Design one wheel for all four corners of a tracked pool robot. It carries the track, and gears mesh inside it.

Datum: wheel axis; w outward, chassis wall at w −0.5.
- Fixed bush: 28.6 in diameter at w 48, 0.6° a side thinner inward; its flange at w 48.4 keeps the wheel on.
- Pinions: module 2, 18 teeth, 20°, 36 off the axis, w 0.3 to 12.8, teeth 2.99 thick at w 12.8 and 2.69 at w 0.3.
- Track, fitted: inner radius 59, w 17 to 58. Forty teeth a turn, 4.4 high, 4.7 wide at the root and 2.4 at the tip, end at w 46. A guide rib 4 × 4 runs along w 17 to 21. Cleats reach radius 65.
- Hub cap: radius 35, seated at w 48. Four hooks, 6.6 wide, at 45° to the cross axes, catch outward at radius 35.3, w 38.

Loads: 5 N·m peak, 100 N radial, 28 rpm, in sandy pool water. 240,000 a year.

The wheel is ring gear, sprocket and bearing in one, so I mould it in one piece. PP-GF30 is stiff, takes up hardly any water and runs well on a plastic bush.

The pinions fix the ring: 36 mm between centres with 18 teeth at module 2 gives 54 teeth. At 5 N·m they carry 5 / 0.054 = 93 N, which should spread over their full 12.5 mm of width. Draft narrows the space between the ring's teeth from 3.58 mm at w 0.3 to 3.25 at w 12.8, and can't run the other way, as the ring is closed on its outer side. The brief's pinions have teeth that thicken the same way: the outer ends touch first, with (0.33 + 0.30) / 2 = 0.32 still open at the inner ends. So I ask the pinions' designer to turn their draft round before the moulds are cut, to teeth 3.29 thick at w 0.3 and 2.99 at w 12.8; their mould then parts at the teeth's inner ends. Such pinions taper with the ring, with only (0.33 - 0.30) / 2 = 0.015 open at the inner ends. That leaves 0.26 to 0.29 of backlash for sand.

The gear opens inward and the 40 sprocket ridges draw outward, so each half of the mould forms one. The ridges rise to radius 59, where the belt lies. Between them and the inner flange is a groove 5.2 wide for the guide rib; it needs two slides. The flange stops at radius 59.5, well inside the cleats.

The bore has 0.4 mm of play and bears from w 14 to 48. Twenty ribs, 2.1 thick, tie the thin hub cone to the rim. Four slots take the cap's hooks.

The part in CadQuery (millimetres):

```python
"""Wheel. Between its flange and the ends of its teeth runs the groove for the track's guide rib."""

import math
import cadquery as cq

DRAFT = 0.6  # degrees, on every wall along a pull
LEAN = math.tan(math.radians(DRAFT))
FAR = 400  # beyond the product
TRACK_FROM = 17
BELT_INSIDE = 57
BELT_TOOTH_HEIGHT, BELT_TOOTH_WIDTH = 4.4, 29
GUIDE_WIDTH = 4
BELT_STRETCH = 2  # on the radius, over each wheel: 1.3 %, about 45 N a run; BELT_INSIDE is the track's radius as moulded
SPROCKET_TEETH = 40
FLANGE_RADIUS, FLANGE_WIDTH, RIM_WIDTH, WHEEL_RIBS = 59.5, 16.3, 56, 20
HUB_FACE = 48
HUB_CAP_RADIUS = 35
HOOK_CATCH = 38
BUSH_DIAMETER = 28.6
MODULE = 2
WHEEL_TEETH = 54
BACKLASH = 0.3
GEAR_DEPTH = 13.5


def pad(width, length, root, tip, draft=DRAFT):
    """A block or pocket along z: its size at the root, drafted toward its tip."""
    less = abs(tip - root) * math.tan(math.radians(draft))
    return (
        cq.Workplane("XY", origin=(0, 0, root))
        .rect(width, length)
        .workplane(offset=tip - root)
        .rect(width - 2 * less, length - 2 * less)
        .loft(ruled=True)
    )


def rib(corners, thick, root):
    """A plate in the xz plane through corners (x, z): thick at the height root, drafted away from it."""
    low, high = min(z for _, z in corners) - 1, max(z for _, z in corners) + 1
    at_low, at_high = (thick / 2 - abs(z - root) * LEAN for z in (low, high))
    wedge = (
        cq.Workplane("YZ")
        .polyline([(at_low, low), (at_high, high), (-at_high, high), (-at_low, low)])
        .close()
        .extrude(FAR)
    )
    return cq.Workplane("XZ").polyline(corners).close().extrude(thick, both=True).intersect(wedge)


def gear(teeth, root, tip, thick):
    """Involute teeth, 20 degrees; thick is the tooth on the pitch circle. One tooth points along +x."""
    pitch = MODULE * teeth / 2
    base = pitch * math.cos(math.radians(20))

    def involute(r):
        a = math.acos(base / r)
        return math.tan(a) - a

    def spot(r, side, k):
        angle = 2 * math.pi * k / teeth + side * (thick / 2 / pitch + involute(pitch) - involute(r))
        return r * math.cos(angle), r * math.sin(angle)

    middle = (root + tip) / 2
    path = cq.Workplane("XY").moveTo(*spot(root, -1, 0))
    for k in range(teeth):
        path = (
            path.threePointArc(spot(middle, -1, k), spot(tip, -1, k))
            .lineTo(*spot(tip, 1, k))
            .threePointArc(spot(middle, 1, k), spot(root, 1, k))
            .lineTo(*spot(root, -1, k + 1))
        )
    return path.close().val()


def bush_radius(z):
    return BUSH_DIAMETER / 2 - (HUB_FACE - z) * LEAN


def around(part, count, radius=0, start=0):
    """Copies of a part, evenly turned about z."""
    return (
        cq.Workplane("XY")
        .polarArray(radius, start, 360, count)
        .eachpoint(lambda loc: part.val().moved(loc))
    )


def hook_slots(part):
    """Where the hub cap's four hooks pass through the wheel, between its ribs."""
    return around(part, 4, HUB_CAP_RADIUS - 1.4, 45)


SPROCKET_TOP = BELT_INSIDE + BELT_STRETCH
SPROCKET_ROOT, SPROCKET_FROM = SPROCKET_TOP - BELT_TOOTH_HEIGHT - 0.2, TRACK_FROM + GUIDE_WIDTH + 0.5

groove = SPROCKET_ROOT


def hub(z):
    return bush_radius(z) + 0.2


corners = [
    (50, 0), (FLANGE_RADIUS, 0), (FLANGE_RADIUS - 0.2, FLANGE_WIDTH - 0.3), (groove, FLANGE_WIDTH), (groove - 0.45, RIM_WIDTH), (52, RIM_WIDTH),
    (51.5, FLANGE_WIDTH), (46.5, FLANGE_WIDTH), (46.2, 41), (38, HUB_FACE), (hub(HUB_FACE), HUB_FACE),
    (hub(14), 14), (hub(14) + 2.4, 14), (hub(45) + 2.5, HUB_FACE - 2.5), (37.2, HUB_FACE - 2.5), (43.7, 39.8), (44, GEAR_DEPTH), (50, GEAR_DEPTH),
]
profile = (
    cq.Sketch()
    .polygon(corners + corners[:1])
    .vertices(">Y")
    .fillet(0.8)
    .reset()
    .vertices(cq.selectors.BoxSelector((46, FLANGE_WIDTH - 0.1, -1), (52, FLANGE_WIDTH + 0.1, 1)))
    .fillet(1)
    .reset()
    .vertices(cq.selectors.NearestToPointSelector((46.2, 41, 0)))
    .fillet(3)
    .reset()
)
wheel = cq.Workplane("XZ").placeSketch(profile).revolve(360, (0, 0, 0), (0, 1, 0))


def teeth(less):
    return gear(
        WHEEL_TEETH,
        MODULE * (WHEEL_TEETH / 2 - 0.85) - less,
        MODULE * (WHEEL_TEETH / 2 + 1.2) - less,
        (math.pi * MODULE + BACKLASH) / 2 - 2 * less,
    )


# ring gear
ring = cq.Solid.makeLoft([teeth(-0.15), teeth(0.03).moved(cq.Location((0, 0, GEAR_DEPTH)))], True)
wheel = wheel.cut(cq.Workplane(obj=ring))


def ridge(less):
    return [(groove - 1, -2.7 + less), (SPROCKET_TOP - less, -1.6 + less), (SPROCKET_TOP - less, 1.6 - less), (groove - 1, 2.7 - less)]


# teeth for the track
track_tooth = (
    cq.Workplane("XY", origin=(0, 0, SPROCKET_FROM))
    .polyline(ridge(0))
    .close()
    .workplane(offset=TRACK_FROM + BELT_TOOTH_WIDTH - SPROCKET_FROM)
    .polyline(ridge(0.27))
    .close()
    .loft(ruled=True)
)
wheel = wheel.union(around(track_tooth, SPROCKET_TEETH, start=180 / SPROCKET_TEETH))

wheel_rib = rib(
    [(HUB_CAP_RADIUS + 0.6, HUB_FACE - 1), (45, 40), (45.3, FLANGE_WIDTH - 1), (53, FLANGE_WIDTH - 1), (53, RIM_WIDTH - 1), (HUB_CAP_RADIUS + 0.8, HUB_FACE + 3)],
    2.1,
    FLANGE_WIDTH - 1,
)
wheel = wheel.union(around(wheel_rib, WHEEL_RIBS))

wheel = wheel.union(hook_slots(pad(2, 7.6, HUB_FACE - 1, HOOK_CATCH).translate((2.6, 0, 0))))
wheel = wheel.cut(hook_slots(pad(3.4, 7.6, HOOK_CATCH - 1, HUB_FACE + 1, -DRAFT)))

result = wheel
```
